This side member of a folding chair is front leg and backrest post in one. Datum: the seat bolt's axis, 375 mm above the floor. X runs up the part, leaning 27.5° rearward; Y points to the rear.

- Seat bolt M6 × 50, head 10.5 mm across. Beyond the inner face it clamps a 1.6 spacer, a 20 rail, 2.1 of washers and a 7 nut.
- Rear leg: hinge axis at (194, 36.5), top radius 17. Folded, its toe rests on this part at Y 17.5.
- Hinge screw: 7 × 60 from that axis, threaded from 28, heading up and forward at 47° to X.
- Rail tenons with fully rounded edges, 7.9 thick and 14 long: 54.9 wide at (395, 8) and 24.9 at (303.6, 18.4), both tilted 6.5° forward; 24.9 at (-309, -4), along X.
- Loads: 469 N up at the foot, 195 mm ahead of the bolt; 280 N rearward at the top tenon; 1.1 kN at the hinge.
- Indoor use.
- 12,000 a year, plus as many mirrored.

The foot load sets the section: 469 N × 195 mm = 91 Nm at the bolt, about 23 MPa on 35 × 20 mm. Maple breaks at about 90 MPa, so that width runs from the foot to the hinge.

Above the hinge the part widens to 64 mm. This shoulder is hollowed to a 19 mm radius, which clears the leg's top by 2 mm and gives the hinge screw deep wood. Its pilot is 7 mm wide for the shank, then 5 mm for the thread, and ends 3 mm past the screw's tip.

The bolt head sinks 3 mm. On the surface, the stack would need 20 + 1.6 + 20 + 2.1 + 7 = 50.7 mm of a 50 mm bolt.

Mortises are 15 mm deep, so 5 mm of wood closes them outside. Their round ends suit a router cutter. The part is sawn from planed board with the grain lengthwise, routed on both faces, drilled for the screw and varnished. The foot is cut to stand flat.

The part in CadQuery (millimetres):

```python
"""Right upright."""

from math import cos, radians, sin, tan
import cadquery as cq

THICK = 20
EDGE_R, CORNER_R = 2, 2.5
TENON_T = 8
TENON_SHOULDER = 5
MORTISE_DEPTH = 15
UPRIGHT_LEAN, UPRIGHT_W = 27.5, 35
BOLT_HEIGHT, TIP_X, HINGE_X = 375, 438, 194
SHOULDER_R, SHOULDER_WRAP, TIP_FLARE = 19, 32, 9.5
HEAD_BORE, HEAD_SINK = 11, 3
BOLT_HOLE = 6.2
TOP_RAIL_H = 65
RAIL_H = 35
TOP_RAIL_AT = (395, 8)
RAIL_TILT = 6.5
RAIL_PITCH = 92
FRONT_STRETCHER_AT = (-309, -4)
EYE_ANGLE = -47
SHANK_D = 7
SHANK_END = 28
PILOT_D = 5
PILOT_END = 63
HINGE = (HINGE_X, UPRIGHT_W / 2 + SHOULDER_R)


def polar(center, radius, angle):
    """Point on a circle, with the angle in degrees."""
    return (center[0] + radius * cos(radians(angle)), center[1] + radius * sin(radians(angle)))


BACK_RAIL_AT = polar(TOP_RAIL_AT, -RAIL_PITCH, -RAIL_TILT)
UPRIGHT_MORTISES = [(at, tilt, height - 2 * TENON_SHOULDER) for at, tilt, height in
                    ((TOP_RAIL_AT, -RAIL_TILT, TOP_RAIL_H), (BACK_RAIL_AT, -RAIL_TILT, RAIL_H),
                     (FRONT_STRETCHER_AT, 0, RAIL_H))]


def foot(height, lean, width):
    """Front and rear corner of a foot that stands flat on the floor."""
    return [(y * tan(radians(lean)) - height / cos(radians(lean)), y) for y in (-width / 2, width / 2)]


def upright_blank():
    r = UPRIGHT_W / 2
    toe, heel = foot(BOLT_HEIGHT, UPRIGHT_LEAN, UPRIGHT_W)
    shoulder = polar(HINGE, SHOULDER_R, SHOULDER_WRAP)
    blank = (
        cq.Workplane("XY", origin=(0, 0, -THICK / 2))
        .moveTo(*toe)
        .lineTo(TIP_X, -r)
        .threePointArc((TIP_X + r, 0), polar((TIP_X, 0), r, 90 - TIP_FLARE))
        .tangentArcPoint(shoulder, relative=False)
        .threePointArc(polar(HINGE, SHOULDER_R, (SHOULDER_WRAP - 90) / 2), (HINGE_X, r))
        .lineTo(*heel)
        .close()
        .extrude(THICK)
    )
    near_toe, near_heel, near_shoulder = [
        cq.selectors.NearestToPointSelector((x, y, 0)) for x, y in (toe, heel, shoulder)
    ]
    return blank.edges("|Z").edges(near_toe + near_heel + near_shoulder).fillet(CORNER_R)


def side_board(blank, mortises):
    """A right-hand side piece with rounded edges; its inner face, with the mortises, looks along +Z."""
    board = blank.faces("|Z").edges().fillet(EDGE_R)
    for at, tilt, length in mortises:
        board = board.cut(
            cq.Workplane("XY", origin=(*at, THICK / 2))
            .slot2D(length, TENON_T, tilt)
            .extrude(-MORTISE_DEPTH)
        )
    return board


upright = (
    side_board(upright_blank(), UPRIGHT_MORTISES)
    .faces("<Z")
    .workplane(origin=(0, 0, 0))
    .cboreHole(BOLT_HOLE, HEAD_BORE, HEAD_SINK)
)

# stepped pilot for the eye screw
pilot_start = SHANK_END + (SHANK_D - PILOT_D) / 2 / tan(radians(118 / 2))
pilot = (
    cq.Workplane("XY", origin=(*HINGE, 0))
    .transformed(rotate=(0, 0, EYE_ANGLE))
    .polyline([
        (0, 0),
        (0, SHANK_D / 2),
        (SHANK_END, SHANK_D / 2),
        (pilot_start, PILOT_D / 2),
        (PILOT_END, PILOT_D / 2),
        (PILOT_END, 0),
    ])
    .close()
    .revolve(360, (0, 0, 0), (1, 0, 0))
)

result = upright.cut(pilot)
```
